A plate closes the upper end of a three-pole circuit breaker, where the supply cables enter. It drops in from the front before the cover, and must then stay put. Heights are from the rail's middle, depths from the breaker's back, in mm.

- Room: height 49.4 to 51.5, depth 9.3 to 55.5 (from 6.5 beyond 17 right of centre), 75 wide (81 in front of depth 49.5).
- Base teeth, 8 wide, stand 13 each side of centre up to depth 13. Each has a pocket 5.5 wide at height 48.4 to 50.2, open to the front through the base and down to depth 11.3.
- In front of each tooth the base has a pocket 6.2 wide, open outward from height 44.5, depth 44.1 to 46. The cover closes it, except for a barrier slot 3.6 wide at height 44.6 to 46.9, with a 1.7 neck outward.
- Cables, 8 thick, enter at 0 and ±26, depth 22 to 32.
- The cover's front is slotted 9.2 wide outward from each 7 mm screw hole at height 43; close these slots.
- IP20; −30 to 70 °C; 100,000 a year.

With 2.1 mm between the base and the breaker's end, the shield is a 2 mm plate, 74.8 mm wide, or 76.4 mm over the ribs at its front corners, which lie in front of the base's side walls. Glass-filled, flame-retardant polyamide keeps it stiff beside warm terminals, and injection moulding forms its holding features in one shot.

It stands on the two teeth. Feet drop 1.5 mm behind the teeth's outer lips, so the back edge cannot be pulled outward. Further forward, two lugs 1.5 mm thick lie in the base's pockets, 0.1 mm under the cover. A barb on each, 3 mm wide, rises 1.3 mm into the barrier slot and cannot pass its 1.7 mm neck. A small window in the plate beside each barb lets the mould's cavity form it without a slide.

The cable openings are 10.5 × 10 mm, with a 1.2 mm radius outside to lead the strands in. Three tongues, 8.8 mm wide and 1.1 mm thick, close the cover's slots; their tips are cut out to leave the 7 mm screw holes free.

CAD program (CadQuery, mm):

```python
"""Upper shield."""

from math import radians, tan
import cadquery as cq

DRAFT = 0.6
PLAY = 0.2
HEIGHT = 103
PITCH = 26
WALL = 2.2
POLES = (-PITCH, 0, PITCH)
PARTITIONS = (-PITCH / 2, PITCH / 2)
END = HEIGHT / 2
SEAM = 46
SHOULDER = 55.5
RAIL_FACE = 6.5
MOUTH_W = 10.5
SHIELD_W, SHIELD_IN, SHIELD_BACK, TOOTH, TONGUE_W = 74.8, 49.5, 9.5, 13, 8.8
TEETH = [(-17, -9), (9, 17)]
T_SLOT = (44.5, 47)
SKIN = 1.1  # thickness of the tongues
SCREW_Y = 43
SCREW_HOLE = 7
STRAP_T = 2
STRAP_Z = 33
STRAP_BACK = STRAP_Z - STRAP_T / 2
CAGE_OPEN = 10


def span(size, middle=0):
    return middle - size / 2, middle + size / 2


def slab(x, y, z):
    """A block between pairs of coordinates."""
    return (
        cq.Workplane("XY")
        .box(x[1] - x[0], y[1] - y[0], z[1] - z[0], centered=False)
        .translate((x[0], y[0], z[0]))
    )


plate = (SHIELD_IN, END)
part = slab(span(SHIELD_W), plate, (SHIELD_BACK, SHOULDER)).edges(">Y and >Z").fillet(0.8)
part = part.union(slab((TEETH[-1][1], SHIELD_W / 2), plate, (RAIL_FACE, SHIELD_BACK)))
for left, right in TEETH:
    part = part.cut(slab((left - PLAY, right + PLAY), plate, (0, TOOTH)))

for x in POLES:
    part = part.cut(slab(span(MOUTH_W, x), plate, (STRAP_BACK - CAGE_OPEN, STRAP_BACK)))
mouth_edges = cq.selectors.BoxSelector(
    (-PITCH - MOUTH_W / 2 - 1, END - 0.1, STRAP_BACK - CAGE_OPEN - 1),
    (PITCH + MOUTH_W / 2 + 1, END + 0.1, STRAP_BACK + 1),
)
part = part.edges(mouth_edges).fillet(1.2)  # leads the cable in

tongues = (
    cq.Workplane("XZ", origin=(0, SHIELD_IN, 0))
    .pushPoints([(x, SHOULDER - SKIN / 2) for x in POLES])
    .rect(TONGUE_W, SKIN)
    .extrude(4.2, taper=DRAFT)
)
part = part.union(tongues)
for x in POLES:
    part = part.cut(
        cq.Workplane(
            obj=cq.Solid.makeCone(
                SCREW_HOLE / 2,
                SCREW_HOLE / 2 - WALL * tan(radians(DRAFT)),
                WALL,
                cq.Vector(x, SCREW_Y, SHOULDER),
                cq.Vector(0, 0, -1),
            )
        )
    )

hooks = (
    cq.Workplane("XZ", origin=(0, SHIELD_IN, 0))
    .pushPoints([(x, SEAM - 0.85) for x in PARTITIONS])
    .rect(5.4, 1.5)
    .extrude(4.6, taper=DRAFT)
)
part = part.union(hooks)
for x in PARTITIONS:
    part = (
        part.union(slab(span(5, x), (48.6, 50.1), (TOOTH - 1.5, TOOTH + 3)))
        .union(slab(span(3, x), (T_SLOT[0] + 0.4, T_SLOT[1] - PLAY), (SEAM - 1, SEAM + 1.3)))
        .cut(slab(span(3.2, x), plate, (SEAM - 0.1, SEAM + 1.5)))
        .cut(slab(span(1.8, x), plate, (SHOULDER - 4, SHOULDER)))
    )
for x in ((-38.2, -37), (37, 38.2)):
    part = part.union(slab(x, (SHIELD_IN, SHIELD_IN + 1), (51, SHOULDER)))

result = part
```
